A stone router stands on three welded cross feet, each a closed box. This part closes the box from below.

Heights are from the floor, lengths from the foot's middle.

- Two side plates, 8 mm thick, stand with their inner faces 184 mm apart. Between ±828 mm they reach from 4 to 183 mm high; further out they rise to as much as 295 mm, under the machine's side beams.
- An 8 mm top plate joins them at 175 to 183 mm.
- Upright end webs stand on this part at 17 mm high; their outer faces lie at ±962 mm.
- Levelling bosses butt against its ends at ±962 mm.
- The foot carries up to 17 kN in all, shared by two points at ±450 mm, and stands on feet at ±1002 mm.
- The underside needs room for a weld to the side plates.
- The closed box must breathe while it is welded, and must not hold water afterwards.
- 600 a year.

The load bends the foot with 8.5 kN x 552 mm = 4.7 kN m. Without a lower plate the section has I = 1.48·10⁷ mm⁴; with 8 mm of steel there it has 2.8·10⁷, and the box is closed against twist.

The stress in the plate is only about 14 MPa, so strength doesn't set the thickness. I take 8 mm because the side plates and the top plate are cut from it too. The underside then lies 9 mm above the floor, 5 mm up from the side plates' edges, which leaves room for a fillet weld.

The plate is a laser-cut rectangle of S235, 1924 x 184 mm. That length carries the end webs over their full thickness. One 16 mm hole in the middle lets hot air out during welding and drains the box later. There are no bends and no machining.

The model, in build123d:

```python
"""Foot sole. Its underside lies on z = 0, which is 9 mm above the floor."""

from build123d import *

LOW = (Align.CENTER, Align.CENTER, Align.MIN)
HIGH = (Align.CENTER, Align.CENTER, Align.MAX)
CUT = Mode.SUBTRACT
FOOT_W = 200
FOOT_T = 8
FOOT_X = 1042
BOSS_L = 80
WEB_X = FOOT_X - BOSS_L - FOOT_T


def drilled(places, d, depth):
    with Locations(*places):
        Cylinder(d / 2, depth, align=HIGH, mode=CUT)


def make_foot_plate(length, t=FOOT_T):
    with BuildPart() as plate:
        Box(length, FOOT_W - 2 * FOOT_T, t, align=LOW)
    return plate.part


with BuildPart() as sole:
    add(make_foot_plate(2 * (WEB_X + FOOT_T)))
    drilled([Pos(0, 0, FOOT_T)], 16, FOOT_T)  # vent and drain

result = sole.part
```
